In a drone's carton grip, a push link turns in the fork of a swinging jaw. This pin is their hinge.

- Fork: 14 mm wide over its two cheeks, each 4 mm thick, of glass-filled nylon. The link between them is 5 mm thick, of acetal. All bores are 4.1 mm.
- Load: up to 56 N across the pin, from link to fork.
- Motion: about 50° at each delivery, without lubrication.
- The pin must not creep out under vibration, and must come out for repair with hand tools.
- There is free space of at least 20 mm beyond each side of the fork.
- Rain, -15 to 45 °C.
- 1,000 a year.

At 4 mm diameter the pin runs in the 4.1 mm bores with 0.1 mm of play. In double shear 56 N gives only 2 MPa, and in bending, over the 10 mm between the cheeks' middles, 22 MPa. Both are low for any steel, so wear and rust decide the material. Stainless 303 needs no coating and cuts cleanly on a lathe.

A press fit in nylon would loosen with time, and a headed pin needs thicker bar. I use plain 4 mm bar with a groove near each end for a standard retaining clip. The grooves are 0.65 mm wide and 3.2 mm across at the bottom. Their inner faces stand 14.3 mm apart, and each 0.6 mm clip can shift another 0.05 mm outward in its groove, which leaves the 14 mm fork 0.4 mm of end play.

Beyond each inner face the pin runs on for 2.2 mm, so a shoulder of full diameter remains outside the clip. That makes 18.7 mm in all. Chamfers of 0.4 mm lead it through the three bores.

The model, in CadQuery:

```python
"""Link pin."""

import cadquery as cq

FORK_W = 14
PIN_D = 4
CLIP_D = 3.2
CLIP_T = 0.6


def ring(outer, inner, height):
    return cq.Workplane("XY").circle(outer / 2).circle(inner / 2).extrude(height)


LINK_PIN_GRIP = FORK_W + 0.3
PIN_TIP, PIN_CHAMFER, CLIP_GROOVE = 2.2, 0.4, CLIP_T + 0.05


def pin(grip):
    """Drawn bar with a clip groove at each end; its middle is the origin."""
    length = grip + 2 * PIN_TIP
    body = (
        cq.Workplane("XY", origin=(0, 0, -length / 2))
        .circle(PIN_D / 2)
        .extrude(length)
        .faces("<Z or >Z")
        .edges()
        .chamfer(PIN_CHAMFER)
    )
    groove = ring(2 * PIN_D, CLIP_D, CLIP_GROOVE)
    for z in (grip / 2, -grip / 2 - CLIP_GROOVE):
        body = body.cut(groove.translate((0, 0, z)))
    return body


def make_link_pin():
    return pin(LINK_PIN_GRIP)


result = make_link_pin()
```
